Saxophone keys stop against the body or against each other, and they must do so silently. This part goes at each such contact, 38 on every instrument, or 22,800 a year.

- It is fixed to the edge of a key's foot, usually 2.5 to 3.5 mm wide, and meets silver-plated metal.
- Each contact is laid out with a 1 mm gap for it. Actual gaps vary a little, and the fitter corrects each one by hand to set the key's lift.
- A spring presses on it with up to 6.5 N at rest. A finger can raise that to about 15 N.
- It must not click, stick or scratch the plating.
- Repairers replace it when worn.

Cork is quiet, doesn't stick to plating, and can be sanded in place, which is how the fitter trims each gap. It is cut from 1 mm sheet, so the nominal gap needs no further work. Sanding can only thin it, so a gap wider than 1 mm needs a thicker disc: some must also be cut from 1.5 mm sheet, for the fitter to choose and sand down.

A plain disc 4 mm across has no direction to get wrong, and covers the foot's edge with a little overhang. On a 2.5 mm foot 9.3 mm² of it bears, so at rest it carries up to 6.5 / 9.3 = 0.7 MPa. A hard finger brings that to 1.6 MPa, which will slowly dent cork, so I treat it as a wearing part.

One diameter for every contact suits 22,800 pieces a year: a steel-rule die cuts many discs from a sheet at a stroke. They are glued on after the keys are plated.

The part in FreeCAD (millimetres):

```python
"""Cork buffer: a plain disc, with no bore."""

import FreeCAD as App
import Part
from FreeCAD import Vector

BUFFER_D, BUFFER_THICK = 4, 1  # corks are chosen and sanded to regulate each lift and link

result = Part.makeCylinder(BUFFER_D / 2, BUFFER_THICK)
Part.show(result)
```
